When a drone's wing is rigged in the field, a square aluminium tube on the wing is pushed into a square carbon spar. This part sits on the tube's leading end and guides it in. The tube measures 39.7 mm outside and 35 mm inside, and the spar 40 mm inside. Two people hold the wing by hand, so the end may arrive 3 mm off centre and press sideways with about 30 N. Once the wing is home the part carries nothing, but it must not come loose inside the spar. Each aircraft has two, so 100 are needed a year.

I print it in PA12: tough, softer than the carbon edge it rubs on, and needing no tool at 100 a year.

The nose tapers from 39.3 to 32.7 mm square over 16 mm. The small end enters the 40 mm spar with up to 3.6 mm of error to either side, more than the 3 mm asked. The large end lies 0.2 mm inside the tube's faces, so it never sets the fit. But it has 0.35 mm of play to each side in the spar and the tube only 0.15 mm, so when the wing presses sideways a square edge on the tube would catch on the spar's end by 0.2 mm, or by 0.35 mm if the nose is glued 0.15 mm off centre. I therefore ask the tube's designer for a 0.5 mm chamfer round the outside of this end, cut before the nose is glued in. It covers both steps, so the tube follows the nose all the way in, and it leaves 1.85 mm of the tube's 2.35 mm wall for the nose to seat on.

Behind it a 34.7 mm square spigot goes 15 mm into the tube, with 0.15 mm for glue on each side. That gives about 4 × 34.7 × 15 = 2,080 mm² of bond, ample for 30 N. A 28.7 mm square opening runs right through to save weight. It leaves 2 mm of wall at the tip and 3 mm in the spigot.

The part in build123d (millimetres):

```python
"""Joiner nose."""

from functools import cache
from build123d import *

BOND = 0.15
SPAR = 45
SPAR_WALL = 2.5
JOINER = 40
JOINER_WALL = 2.5
JOINER_FIT = SPAR - 2 * SPAR_WALL - 0.3


@cache
def make_joiner_nose():
    """Glued in the joiner's end, it leads it into the spar."""
    bore = JOINER - 2 * JOINER_WALL - 2 * BOND
    with BuildPart() as nose:
        with BuildSketch():
            RectangleRounded(JOINER_FIT - 0.4, JOINER_FIT - 0.4, 3)
        with BuildSketch(Plane.XY.offset(-16)):
            RectangleRounded(bore - 2, bore - 2, 3)
        loft()
        with BuildSketch():
            RectangleRounded(bore, bore, 2)
        extrude(amount=15)
        with BuildSketch():
            RectangleRounded(bore - 6, bore - 6, 3)
        extrude(amount=20, both=True, mode=Mode.SUBTRACT)
    return nose.part


result = make_joiner_nose()
```
